- Driven forearm of a small robot arm. x runs along it from the wrist pin; all pins lie across it on one line.
- Wrist pin at 0 and elbow pin at 150, both 4 mm. Each turns in two flanged ball bearings, 8 × 3, flange 9.2 × 0.6, inner rings 0.4 proud. The flanges lie on the forearm's outer faces, 18.2 apart.
- The elbow end works inside a fork 21 wide.
- Tail pin at 175, 3.99 thick, fixed in the forearm. A push rod swings on it; rod bearing and spacers make a stack 11.8 long between the forearm's sides.
- Load: 3.7 N down at the wrist in use; the drive can put 3.9 N m through the tail at its peak.
- Keep it light: the shoulder lifts it. 1,500 a year, indoors.

The pins need two sides with a gap between them, and the long span needs stiffness. A channel gives both: 18.2 mm wide, 13 high, with 3 mm sides and a 2 mm web. It is sawn from 6063 aluminium section and milled.

The gap is 12.2 mm, enough for the rod's 11.8 mm stack. The web runs only from 8 to 138 mm; beyond that it is cut away, so that the rod can swing and the pins are free between the sides.

The hardest place is the elbow seat, where an 8 mm hole leaves little of the 13 mm height. At peak torque bending gives 3,900 / (6 × (13³ − 8³) / 78) = 30 MPa, a small part of this alloy's strength.

Bearing seats are 7.99 mm for a light press and the tail hole 3.97 mm to grip its pin; the seats and one side of the tail hole have a lead-in. The ends are rounded about the pins. The piece weighs under 50 g.

The model, in CadQuery:

```python
"""Forearm."""

import cadquery as cq

LEAD_IN = 0.3

LINK, CRANK = 150, 25
PIVOT_BEARING = (4, 8, 3)
PIN_SEAT = 3.97
PRESS = 0.01
LINK_EYES = [(0, 0), (LINK, 0)]
FORE_HALF, FORE_R, FORE_SIDE, FORE_WEB, FORE_WEB_SPAN = 9.1, 6.5, 3, 2, (8, 138)
FORE_SECTION = [(-FORE_R, FORE_HALF), (FORE_R, FORE_HALF), (FORE_R, FORE_HALF - FORE_SIDE), (FORE_WEB - FORE_R, FORE_HALF - FORE_SIDE)]

# the channel section, sketched in (y, z) and extruded along the link
arm = (
    cq.Workplane("YZ", origin=(-FORE_R, 0, 0))
    .polyline(FORE_SECTION + [(y, -z) for y, z in reversed(FORE_SECTION)])
    .close()
    .extrude(LINK + CRANK + 2 * FORE_R)
)

# round ends
arm = arm.intersect(
    cq.Workplane("XY")
    .center((LINK + CRANK) / 2, 0)
    .slot2D(LINK + CRANK + 2 * FORE_R + 0.002, 2 * FORE_R + 0.002)
    .extrude(10, both=True)
)

# the web stops short of the eyes
for x0, x1 in ((-10, FORE_WEB_SPAN[0]), (FORE_WEB_SPAN[1], 190)):
    arm = arm.cut(
        cq.Workplane("XY")
        .box(x1 - x0, 10, 2 * (FORE_HALF - FORE_SIDE))
        .translate(((x0 + x1) / 2, -5, 0))
    )

# bearing bores and pin seat
arm = (
    arm.faces(">Z").workplane(origin=(0, 0, 0))
    .pushPoints(LINK_EYES)
    .hole(PIVOT_BEARING[1] - PRESS)
)
arm = (
    arm.faces(">Z").workplane(origin=(0, 0, 0))
    .pushPoints([(LINK + CRANK, 0)])
    .hole(PIN_SEAT)
)

# lead-ins: both mouths of the bearing bores, the upper mouth of the pin seat
arm = (
    arm.faces("<Z or >Z")
    .edges(cq.selectors.RadiusNthSelector(1))
    .chamfer(LEAD_IN + PRESS / 2)
)
arm = (
    arm.faces(">Z")
    .edges(cq.selectors.RadiusNthSelector(0))
    .chamfer(LEAD_IN)
)

result = arm
```
